Four of these posts carry the upper body of an indoor inspection robot, with its electronics, mast and arm, above the chassis; at 100 robots a year that makes 400. Each stands on a 4 mm mild steel bridge and holds the underside of a top plate 104 mm higher, where the plate and a bar on it, 11 mm together, have a 9 mm hole on the post's axis; the posts form a rectangle of 580 x 380 mm. With the arm stretched sideways under full load one post is pressed with about 550 N and its neighbour pulled with about 50 N, and the upper body must lift off with hand tools from above.

Nothing here is highly loaded: 550 N on the drilled section of 656 mm² is under 1 MPa. What counts is a broad, square seat and a good thread, so the post is a plain length of 30 mm round bar, sawn to 104 mm.

An M8 thread, 20 mm deep, enters from the top, so a screw through the 11 mm stack clamps the upper body and comes out from above. Round the plate's hole a 10.5 mm wide ring of steel bears the load. The full 30 mm foot gives a long weld on the bridge, which is why the bar is S235 as well. Sawing, drilling and tapping need no special tools.

The model, in build123d:

```python
"""Chassis post."""

from build123d import *

CASTER_H = 104
BRIDGE_T = 4
BRIDGE_TOP = CASTER_H + BRIDGE_T
POST_D = 30
TOP_Z = 212
CUT = Mode.SUBTRACT
CENTRE = ((0, 0),)


def rods(d, z0, z1, at=CENTRE, on=Plane.XY, mode=Mode.ADD):
    with BuildSketch(on.offset(z0)) as sketch:
        with Locations(*at):
            Circle(d / 2)
    extrude(sketch.sketch, z1 - z0, dir=on.z_dir, mode=mode)


def holes(d, z0, z1, at=CENTRE, on=Plane.XY):
    rods(d, z0, z1, at, on, CUT)


with BuildPart() as part:
    rods(POST_D, 0, TOP_Z - BRIDGE_TOP)
    holes(8, TOP_Z - BRIDGE_TOP - 20, TOP_Z - BRIDGE_TOP)

result = part.part
```
